On top of a toy crawler sits a rack that carries its lamp bar. Heights are from the underside of the roof and lengths from the front pair of roof holes. The roof is 3.2 mm thick, with 4.6 mm holes at ±27.5 mm, at 0 and 50 mm. Through them 2.3 mm tapping screws come up from below and reach 4.8 mm above the underside. The lamp lens has its flat back 12.4 mm ahead of the front holes. It shows three lamps of 12.2 × 10.2 mm, 17.6 mm apart and centred 9.1 mm up, and is held by 2.3 mm screws at ±18.6 mm, 2.5 mm up. Two 0.8 mm wires leave its back 3 to 4.6 mm to the right of the middle, seen from behind, and 8.1 to 10.1 mm up. A child may press on the rack with 50 N. Yearly need: 100,000.

The hand's load sets the bars, and it may fall on one side alone. With 50 N there and 50 mm between posts, a 4 mm bar with built-in ends would see 50 × 50 / 8 / 6.3 = 50 MPa, while ABS yields at about 40 MPa. The hand may also fall on the bar between the rear posts, 55 mm apart, where a thickness of 3.2 mm would mean 50 × 55 / 8 / 3.2 = 107 MPa. Both bars are therefore 5 mm thick, which brings the stress down to 50 × 50 / 8 / 12.3 = 25 MPa at the side and 50 × 55 / 8 / 12.3 = 28 MPa at the rear. The middle of the front run lies 9.5 mm ahead of the front holes and 2.4 mm up: there it stays 0.4 mm behind the back of the lens, and the bar clears the roof's front edge by 0.3 mm as it climbs.

One bar runs round the front and both sides, and a second one ties the rear posts, which cover its ends. Each post has a 6.2 mm shoulder that sits on the roof and a 4.4 mm spigot that passes through it, so the screws clamp the roof as well.

In front, a 2.2 mm plate follows the outline of the three lamps and backs the lens. Two thicker pads give its screws 5.6 mm of depth. A notch open at the top lets the soldered wires be laid in without threading them.

The injection mould parts along the middle of the bars; one slide at the front forms the lens holes.

The model, in FreeCAD:

```python
"""Roof rack. The front is toward -y. z counts from the floor under the car and y from the car's middle:
the roof's underside lies at z = 149.4, the front pair of roof holes at y = -9."""

import math
import FreeCAD as App
import Part
from FreeCAD import Vector

DRAFT = 1
PILOT = 1.85
LAMP_PADS = [(-4.6, 1), (-3, -1)]  # plus, minus
HEADER_Y = (-9, 41)
ROOF_SCREW_X = 27.5
ROOF_Z = 149.4
ROOF_H = 3.2
RACK_D, RACK_PATH = 5, [(26.5, -18.5, 151.8), (31, -10, 156.2), (33, 8, 157.4), (31, 43, 156.2)]  # a hand may press on one bar alone
LAMP_PITCH = 17.6
LAMP_SIZE = (12.2, 10.2)
LAMP_Z = 158.5
LAMP_BACK = -21.4
LENS_SCREW = (18.6, 151.9)
LAMP_BOARD = (44.4, 4.6, 1)


def both_sides(half):
    """An outline from the half of it that lies at x >= 0."""
    return [*half, *[(-p[0], *p[1:]) for p in reversed(half) if p[0]]]


def post(x, y, z0, z1, d, draft=DRAFT):
    """A round boss or core pin, d across at z0 and narrowing toward z1."""
    h = abs(z1 - z0)
    return Part.makeCone(d / 2, d / 2 - h * math.tan(math.radians(draft)), h, Vector(x, y, z0), Vector(0, 0, z1 - z0))


def pilot(x, y, z0, z1):
    """The hole that a tapping screw enters at z0."""
    return post(x, y, z0, z1, PILOT, 0.6)


def rod(a, b, d):
    """A cylinder from a to b."""
    axis = Vector(*b) - Vector(*a)
    return Part.makeCylinder(d / 2, axis.Length, Vector(*a), axis)


def pad(xs, ys, z0, z1, r=0, draft=DRAFT):
    """A block or pocket that spans xs and ys at z0 and narrows toward z1."""
    h = abs(z1 - z0)
    inset = h * math.tan(math.radians(draft))
    a, b = abs(xs[1] - xs[0]) / 2, abs(ys[1] - ys[0]) / 2
    # a wedge narrows along its own y, which is turned to point from z0 to z1
    block = Part.makeWedge(-a, 0, -b, inset - b, inset - a, a, h, b, b - inset, a - inset)
    block.Placement = App.Placement(Vector(sum(xs) / 2, sum(ys) / 2, z0), App.Rotation(Vector(1, 0, 0), 90 if z1 > z0 else -90))
    return block.makeFillet(r, [e for e in block.Edges if e.BoundBox.ZLength > h / 2]) if r else block


def around(middle, half):
    return middle - half, middle + half


def prism(points, y0, y1):
    """An outline of x and z, drawn out from y0 to y1."""
    corners = [Vector(x, y0, z) for x, z in points]
    return Part.Face(Part.makePolygon(corners + corners[:1])).extrude(Vector(0, y1 - y0, 0))


def tube(points, d, bend):
    """A round bar along points, bent at its corners."""
    points = [Vector(*p) for p in points]
    edges, start = [], points[0]
    for before, corner, after in zip(points, points[1:], points[2:]):
        u = (before - corner).normalize()
        v = (after - corner).normalize()
        half = u.getAngle(v) / 2
        reach = bend / math.tan(half)
        middle = corner + (u + v).normalize() * (bend / math.sin(half) - bend)
        edges.append(Part.LineSegment(start, corner + u * reach).toShape())
        edges.append(Part.Arc(corner + u * reach, middle, corner + v * reach).toShape())
        start = corner + v * reach
    edges.append(Part.LineSegment(start, points[-1]).toShape())
    profile = Part.Wire(Part.makeCircle(d / 2, points[0], points[1] - points[0]))
    return Part.Wire(edges).makePipeShell([profile], True, False)


def ball(centre, d):
    return Part.makeSphere(d / 2, Vector(*centre))


def roof_screws():
    return [(s * ROOF_SCREW_X, y) for s in (1, -1) for y in HEADER_Y]


def rack_holes():
    x, z = LENS_SCREW
    return [rod((s * x, LAMP_BACK - 1, z), (s * x, LAMP_BACK + 5.6, z), PILOT) for s in (-1, 1)]


low, top = RACK_PATH[0][2], ROOF_Z + ROOF_H
bridge, high = LAMP_Z + LAMP_BOARD[1] / 2 + 0.8, LAMP_Z + LAMP_SIZE[1] / 2 - 0.4
w = LAMP_SIZE[0] / 2 - 0.4
carrier = [(0, high), (w - 0.2, high), (w, bridge), (LAMP_PITCH - w, bridge), (LAMP_PITCH - w + 0.2, high), (LAMP_PITCH + w - 0.2, high), (LAMP_PITCH + w, low), (0, low)]

rack = tube([(-x, y, z) for x, y, z in reversed(RACK_PATH)] + RACK_PATH, RACK_D, 5)
rack = rack.multiFuse([ball((s * RACK_PATH[-1][0], *RACK_PATH[-1][1:]), RACK_D + 0.4) for s in (-1, 1)] + [ball((s * RACK_PATH[2][0], *RACK_PATH[2][1:]), RACK_D + 1) for s in (-1, 1)])
rack = rack.fuse(rod((-ROOF_SCREW_X, HEADER_Y[1], RACK_PATH[-1][2]), (ROOF_SCREW_X, HEADER_Y[1], RACK_PATH[-1][2]), RACK_D))
rack = rack.fuse(prism(both_sides(carrier), LAMP_BACK + 3, LAMP_BACK).common(pad((-30, 30), (LAMP_BACK, LAMP_BACK + 2.2), low, high + 1, draft=0.6)))
rack = rack.multiFuse([pad(around(s * LENS_SCREW[0], 2.3), (LAMP_BACK, LAMP_BACK + 6.6), low, z, 0.5) for s in (-1, 1) for z in around(LENS_SCREW[1], 2.3)])
for x, y in roof_screws():
    rack = rack.multiFuse([post(x, y, RACK_PATH[1][2], RACK_PATH[1][2] + RACK_D / 2 + 0.2, 6.2), post(x, y, RACK_PATH[1][2], top, 6.2), post(x, y, top, ROOF_Z + 0.05, 4.4, 0.6)])  # the rear ones cover the ends of their bar
rack = rack.removeSplitter()
rack = rack.cut([pilot(x, y, ROOF_Z, RACK_PATH[1][2] - 0.4) for x, y in roof_screws()] + rack_holes())
rack = rack.cut(pad((-w - 0.6, LAMP_PADS[1][0] + 0.9), (LAMP_BACK - 1, LAMP_BACK + 4), high + 1, LAMP_Z - 2))  # the lamps' lead lies in this notch

result = rack.removeSplitter()
Part.show(result)
```
